Inside the round base of a welding robot, a cable harness 22 mm thick rolls in a loop as the robot turns. This part is the bed on which the loop's lower leg lies. Angles and radii are from the turning axis.

- The harness runs at 120 mm radius.
- A ring-shaped wall, 133 mm inside radius and 1.5 mm thick, stands on the part and is joined to it for good.
- The base's floor is flat from 88 to 146 mm radius and free from −85° to 165°.
- It has M5 threads at 101 mm radius, at −71°, 4°, 79° and 154°. The last also holds the harness clip, on top of this part.
- Drain holes of 7 mm at 125 mm radius, at −45°, 45° and 135°, must stay open.
- Grease and some condensation are present. Loads are only the harness's weight and rubbing.
- 1,500 a year.

The bed only has to be flat, smooth and weldable, so it is a laser-cut arc of 1.52 mm mild steel, zinc plated once the wall is welded on.

It spans 92 to 136 mm radius. The inner edge stays 4 mm clear of where the casting's flat floor ends. The outer edge stands about 1.5 mm beyond the wall, which leaves a ledge for the weld. The harness covers 109 to 131 mm and so lies wholly on the sheet. The arc runs from −80° to 160°, inside the free sector.

Four 5.5 mm holes match the base's threads, and the one at 154° serves the clip as well. Over the 7 mm drains the holes are 9 mm, so that a millimetre of misplacement does not cover a drain.

The model, in FreeCAD:

```python
"""Guide floor."""

import math
import FreeCAD as App
import Part
from FreeCAD import Vector

CLEARANCE = {3: 3.4, 4: 4.5, 5: 5.5, 6: 6.6, 8: 9, 10: 11, 12: 13.5, 16: 18}
GAUGE_16 = 1.52
LOOP_R = 120
CLIP_ANGLE = 154
CLIP_D = 21
CLIP_EAR = 8.5
GUIDE_ARC = (-80, 160)
GUIDE_FLOOR_R = (92, 136)


def polar(r, angle):
    return r * math.cos(math.radians(angle)), r * math.sin(math.radians(angle))


def bolt_circle(pcd, count, start=0):
    return [polar(pcd / 2, start + 360 * k / count) for k in range(count)]


def clip_foot(d):
    """From a P-clip's screw to the middle of its loop."""
    return d / 2 + CLIP_EAR


def arc_band(r0, r1, start, end):
    inner, outer = [
        Part.Arc(*(Vector(*polar(r, a), 0) for a in (start, (start + end) / 2, end))).toShape()
        for r in (r0, r1)
    ]
    first, last = [
        Part.LineSegment(Vector(*polar(r0, a), 0), Vector(*polar(r1, a), 0)).toShape()
        for a in (start, end)
    ]
    return Part.Face(Part.Wire([outer, last, inner, first]))


FLOOR_DRAINS = bolt_circle(250, 4, 45)
CLIP_FOOT = clip_foot(CLIP_D)
BASE_CLIP = polar(LOOP_R - CLIP_FOOT, CLIP_ANGLE)
GUIDE_SCREWS = [polar(LOOP_R - CLIP_FOOT, CLIP_ANGLE - 75 * k) for k in (1, 2, 3)]


def plate(face, t, holes):
    """A flat blank with its round holes, given as (diameter, places)."""
    blank = face.extrude(Vector(0, 0, t))
    return blank.cut([Part.makeCylinder(d / 2, t + 2, Vector(*p, -1)) for d, places in holes for p in places])


def make_guide_floor():
    """Foot of the loop's guide, and the bed of its lower leg."""
    drains = [p for p in FLOOR_DRAINS if max(p) > 0]
    return plate(arc_band(*GUIDE_FLOOR_R, *GUIDE_ARC), GAUGE_16, [(CLEARANCE[5], [BASE_CLIP, *GUIDE_SCREWS]), (9, drains)])


result = make_guide_floor()
Part.show(result)
```
